Behind a round window in the white face of a curtain robot sits a daylight sensor. This part frames the window in black, holds its lens and keeps stray light out. Taking the flat seat inside the face wall as zero, the wall's 9.4 mm hole runs 2.3 mm outward to the slightly curved face, and a plate with a 4.4 mm hole for the light lies 1.8 mm inward. The lens has a 4.8 mm barrel and a 6.4 mm flange that reaches from 0.5 to 1.8 mm inward, with a moulding stub of up to 0.5 mm on the flange's edge. Fingers may press on it; 100,000 a year.

The part must be opaque, neat and small, so it is moulded in black PC. The visible barrel is 9.2 mm across, 0.1 mm a side less than its hole, and ends 0.25 mm below the face at the window's middle and about 0.15 mm at its upper edge, where it is less likely to be scratched.

An 11 mm flange behind the wall fills the whole 1.8 mm between seat and plate. So the ring is trapped both ways, needs no glue, and passes a finger's push to the plate. The gate is on this flange, out of sight.

The 5 mm bore takes the lens's barrel. A 7.6 mm recess in the back takes its flange and leaves 0.6 mm all round, enough for the stub. The lens is then held between the recess's floor and the plate.

CAD program (FreeCAD, mm):

```python
"""Sensor ring."""

import FreeCAD as App
import Part
from FreeCAD import Vector

SEAM = 21.6  # the centre body's side
CENTRE_ROWS = [
    (0, 25.0, 53.5, 53.5, 0.82, 0.60),
    (8, 24.7, 53.3, 53.3, 0.82, 0.59),
    (15, 23.9, 52.3, 52.3, 0.81, 0.56),
    (SEAM, 22.6, 50.0, 50.0, 0.79, 0.52),
]
FRONT = -CENTRE_ROWS[0][1]
SENSOR_D = 9.2
LENS_D = 5
LENS_RECESS_D = 7.6  # in the back of the ring, for the lens's flange and the stub of its gate
PAD_X = -22.6  # flat seats inside the front wall
GUARD_FRONT = -20.8


def turned(profile):
    """A round piece about z, from its radii and heights."""
    points = [Vector(radius, 0, z) for radius, z in profile]
    face = Part.Face(Part.makePolygon(points + points[:1]))
    return face.revolve(Vector(0, 0, 0), Vector(0, 0, 1), 360)


FLANGE = GUARD_FRONT - PAD_X  # what lies between that seat and the guard plate
PROUD = PAD_X - FRONT  # from that seat to the curved face's foremost point, 0.1 further out than the face at this window

r, lens = SENSOR_D / 2, LENS_D / 2

result = turned([(LENS_RECESS_D / 2, -FLANGE), (r + 0.9, -FLANGE), (r + 0.9, 0), (r, 0), (r, PROUD - 0.55), (r - 0.2, PROUD - 0.35),
               (lens + 0.15, PROUD - 0.35), (lens, PROUD - 0.5), (lens, -0.5), (LENS_RECESS_D / 2, -0.5)])
Part.show(result)
```
